The bare welded frame of a hot table is moved about the shop by crane, before anything is fitted to it. Hoist rings are screwed into the ends of its two upper rails, and this part gives them their hold.
- Each rail is steel tube, 100 x 50 outside with a 6 wall. The opening is 88 x 38 with inside corners of radius 3.
- The rings have an M12 thread and sit in the middle of the opening, with their axis along the rail.
- The frame weighs 600 kg at most, by estimate. Slings never share evenly, so two of the four rings must be able to carry it all, and a sling may lean by up to 60° from upright, which doubles its pull: 600 x 9.81 / (2 x cos 60°) = 5.9 kN each, in any direction.
- Later a flat-backed trough is screwed against the rail's end, so nothing may stand out past it.
- 80 a year.

A tube's end has no metal in the middle for a thread, so a plate fills it and carries one. The plate is 12 thick, which gives the M12 ring a full diameter of thread, nearly seven turns. A 3 mm plate would give fewer than two. Even if the ring is pulled straight out, 5.9 kN on about 3.14 x 12 x 12 / 2 = 226 mm² of thread is only 26 MPa.

The outline is 86 x 36 with corners of 8. Such tube may be 0.8 under on its 100, 0.5 under on its 50 and 0.5 over on its wall, so the opening can come out 1.8 x 1.5 smaller, at 86.2 x 36.5. A plate with only 0.1 to spare on each side of the nominal opening wouldn't go in then. This one does, once the tube's inner seam is ground away over the first 12. The tube's corners may be as round as 14.4 outside, which leaves about 8 inside, and a plate with corners of 3 would jam in them. In a nominal tube the gap is 1 along the sides, which the weld easily bridges, and 3.5 at the corners, which are built up first. Welded all round, it passes the pull into all four walls. The weld is then ground flush, so that the trough can lie flat on the rail's end. With square edges level with the rail's end, grinding would leave only what has melted into the joint, too little to trust with a lift. So the plate's outer edge has a bevel of 4 x 45° all round, which the weld fills. Ground flush, the weld is still 4 deep. Its straight sides alone have 2 x (70 + 20) x 4 = 720 mm², on which 5.9 kN straight out is 8 MPa.

S235 welds to the rail without special care. The blank is laser-cut, and the edge is bevelled and the hole drilled and tapped afterwards.

The model, in CadQuery:

```python
"""Lifting plug."""

import cadquery as cq

TUBE_H, TUBE_W = 100, 50
TAPPED_WALL = 6
PLUG_T, PLUG_THREAD = 12, 12  # four M12 hoist rings lift the bare frame; forks under the rails lift the whole table
WELD_PLAY = 2  # of the plate in the rail's opening, both sides together; the tube's tolerances can take 1.8 of it
CORNER_R = 8  # the rail's inside corners are 3, but may come out nearly as round as this
WELD_BEVEL = 4  # holds the weld that is left when it has been ground flush


def tube_stopper(t, wall):
    """A plate that fills the end of a rail."""
    return (
        cq.Workplane("XY")
        .workplane(offset=-t)
        .rect(TUBE_H - 2 * wall - WELD_PLAY, TUBE_W - 2 * wall - WELD_PLAY)
        .extrude(t)
        .edges("|Z")
        .fillet(CORNER_R)
    )


plate = tube_stopper(PLUG_T, TAPPED_WALL).faces(">Z").edges().chamfer(WELD_BEVEL)
result = plate.faces(">Z").workplane().hole(PLUG_THREAD)
```
